- Closes the top of a laser measuring head and lets a fitter turn its beam-steering holders from above.
- Datum: centre of the head; x forward; heights from the lid's seat.
- Housing: rebate 143 x 93 mm, 2 mm deep, corner radius 9; M2 threads at (±66, ±41).
- Three M4 mounting screws at (-52, 0) and (43.5, ±41), heads 7 mm across and below the seat, must stay reachable.
- Setting pins, 1.4 mm thick, point at axes 10 mm below the seat at y ±10.5. They work at x 58.5 and 68.5 and swing 45° either side of vertical.
- A soft foam gasket presses from below. Labels are stuck on top.
- Wiped with isopropanol, 15 to 30 °C.
- Yearly need: 150.

A flat plate in a 2 mm rebate suggests 2 mm stainless 304 sheet. It is laser-cut; the slots and screw seats are then milled, because pins and screw heads work against them. At 142.4 x 92.4 mm it has 0.3 mm of gap all round.

At the lid's top, 12 mm above the holder axis, a pin at 45° stands 12 mm to the side. With its own width it reaches 10.5 + 12 + 1.0 = 23.5 mm from the centre line. A slot 50 mm long reaches 25 mm, and one slot serves both beams. A width of 3.5 mm leaves the pin 1 mm on each side.

The M2 countersinks are 4.9 mm across and 1.25 mm deep, which leaves a 0.75 mm land. Three 8 mm holes give access to the mounting screws.

The front slot leaves only 0.95 mm to the lid's edge, and 0.45 mm between the chamfers on top. That strip is the weak place and must be milled with light cuts.

CAD program (build123d, mm):

```python
"""Lid."""

from build123d import *

CLEAR = {2: 2.4, 2.5: 2.9, 3: 3.4, 4: 4.5}
CBORE = {2.5: 5, 4: 8}
EDGE = 0.3
MOUNTS = [(-52, 0), (43.5, -41), (43.5, 41)]
LENGTH = 145
WIDTH = 95
CORNER = 10
FRONT = LENGTH / 2
RIM, LID_T, LID_GAP = 1, 2, 0.3
LID_SCREWS = [(x, y) for x in (-66, 66) for y in (-41, 41)]
LID_SINK = 4.9
SLOT_L, SLOT_W, SLOT_EDGE = 50, 3.5, 0.2
FRONT_WALL = 2
CELL = 10  # room of one holder along the beam
WELL_X = FRONT - FRONT_WALL - CELL
HOLDER_XS = (WELL_X - CELL / 2, WELL_X + CELL / 2)
PIN_AT = 3
SLOT_XS = [x + PIN_AT for x in HOLDER_XS]


def placed(points, x, y, z):
    return [(x + u, y + v, z) for u, v in points]


inset = RIM + LID_GAP
with BuildPart() as lid:
    with BuildSketch():
        RectangleRounded(LENGTH - 2 * inset, WIDTH - 2 * inset, CORNER - inset)
        with Locations(*MOUNTS):
            Circle(CBORE[4] / 2, mode=Mode.SUBTRACT)
    extrude(amount=LID_T)
    chamfer(lid.edges().group_by(Axis.Z)[-1], EDGE)
    with BuildSketch():
        with Locations(*[(x, 0) for x in SLOT_XS]):
            SlotOverall(SLOT_L, SLOT_W, rotation=90)
    extrude(amount=LID_T, mode=Mode.SUBTRACT)
    chamfer(lid.edges(Select.LAST).group_by(Axis.Z)[-1], SLOT_EDGE)
    with Locations(*placed(LID_SCREWS, 0, 0, LID_T)):
        CounterSinkHole(CLEAR[2] / 2, LID_SINK / 2, counter_sink_angle=90)

result = lid.part
```
